A robot's main brush roller needs a seat for the bearing at its free end, one that comes out downward with the roller for cleaning.

Datum: the roller's axis and the shoulder round its Ø3 steel pin; outward is positive. A ball bearing 3 × 7 × 3 sits on the pin from 0 to 3, where the pin ends. The roller's felt washer, Ø18, faces you at −0.7; the roller's Ø8 neck passes through it and ends at −0.5. A wall of the removable guard stands at 5.2. Above the axis the chamber is a half-round vault of R20.5, with nearly upright sides below. Two ribs of the guard, 8 to 9.6 mm to each side of the axis, end 11.3 below it and hold the seat up.

The roller runs at 1,300 rpm and brings 5.5 N at its rim when it jams. Dust and hair are everywhere. 60,000 a year.

The seat has to drop out with the roller, yet sit firmly once the guard is on. So I let its outline do the locating: a disc of R20.4 fits the vault with 0.1 mm to spare, and a flat foot 11.3 below the axis rests on the guard's ribs and stops it turning. No fastener is needed.

It is 5.4 mm deep, from −0.3 to 5.1, between felt and guard wall. The bearing presses into a Ø6.96 bore, 3.3 deep. A Ø5.4 recess behind it keeps the inner ring and pin clear. The outer end stays closed by 1.2 mm, so hair can only come from the felt's side.

The load is small, so a 1.6 mm plate with a 1.6 mm rim and a Ø10.4 boss is enough. Even walls keep the bore round, and 0.8 mm fillets join them. I mould it in acetal, which is tough enough for the press fit and slides easily out of the chamber. The mould parts at the flat face, without slides.

The model, in build123d:

```python
"""Bearing holder. X points down and Z outward, from the roller's axis; Z = 0 is the face toward the felt, at -0.3 from the datum."""

from build123d import *

DRAFT = 0.6
COVE = 0.8
GRIP = 0.04  # interference of seats whose piece is also keyed, knurled or shut in
ROLLER_Z = 19.3
CHAMBER_R = 20.5


def rect(x0, x1, y0, y1, r=0):
    with BuildSketch() as sketch:
        with Locations(((x0 + x1) / 2, (y0 + y1) / 2)):
            RectangleRounded(abs(x1 - x0), abs(y1 - y0), r) if r else Rectangle(abs(x1 - x0), abs(y1 - y0))
    return sketch.face()


def disc(d, x=0, y=0):
    with BuildSketch() as sketch:
        with Locations((x, y)):
            Circle(d / 2)
    return sketch.face()


def upward(face):
    return face if face.normal_at().Z > 0 else Face(Wire([e.reversed() for e in face.outer_wire().order_edges()[::-1]]))


def outline(*corners):
    area = sum(a[0] * b[1] - b[0] * a[1] for a, b in zip(corners, corners[1:] + corners[:1]))
    return Face(Wire.make_polygon(corners if area > 0 else corners[::-1]))


def drawn(face, z0, z1, draft=DRAFT, on=Plane.XY):
    face, rise = upward(face), (0, 0, abs(z1 - z0))
    solid = Solid.extrude_taper(face, rise, draft) if draft else Solid.extrude(face, rise)
    return on * (Pos(0, 0, z0) * (solid if z1 > z0 else solid.mirror(Plane.XY)))


def turned(*profile, start=0, arc=360):
    """A profile of (r, z) revolved about Z."""
    return Rot(0, 0, start) * Solid.revolve(Plane.XZ * outline(*profile), arc, Axis.Z)


def inside_corners(shape):
    """The edges along which two faces meet in a sharp inside corner."""
    normals, corners = {}, ShapeList()
    for face in shape.faces():
        for edge in face.edges():
            normal = face.normal_at(edge @ 0.5)
            if edge in normals and normal.cross(edge % 0.5).dot(normals[edge]) > 0.5:
                corners.append(edge)
            normals[edge] = normal
    return corners


def many(faces):
    return faces if isinstance(faces, list) else [faces]


def pad(faces, z0, z1, draft=DRAFT, on=Plane.XY):
    add([drawn(f, z0, z1, draft, on) for f in many(faces)])


def pocket(faces, z0, z1, draft=DRAFT, on=Plane.XY):
    add([drawn(f, z0, z1, draft, on) for f in many(faces)], mode=Mode.SUBTRACT)


def cut(solids):
    add(solids, mode=Mode.SUBTRACT)


def bore(d, points, z0, z1, lead=0.3, on=Plane.XY, lean=0):
    """Holes from z0 to z1, with a lead-in chamfer at z0."""
    way = 1 if z1 > z0 else -1
    tool = turned((0, z0), (d / 2 + lead, z0), (d / 2, z0 + way * lead), (d / 2 - lean * abs(z1 - z0), z1), (0, z1))
    cut([on * (Pos(*p) * tool) for p in points])


ORIGIN = [(0, 0)]
HOLDER_W = 5.4
HOLDER_FOOT = 8

plate = lambda inset: (disc(2 * (CHAMBER_R - 0.1 - inset)) & rect(-30, ROLLER_Z - HOLDER_FOOT - inset, -30, 30)).face()
with BuildPart() as holder:
    pad(plate(0), 0, HOLDER_W)
    pocket(plate(1.6), HOLDER_W, 1.6)
    pad(disc(10.4), 1.6, HOLDER_W)
    fillet(inside_corners(holder.part), COVE)
    bore(7 - GRIP, ORIGIN, 0, 3.3)  # seat of a bearing 683
    pocket(disc(5.4), 3.3, 4.2, 0)

result = holder.part
```
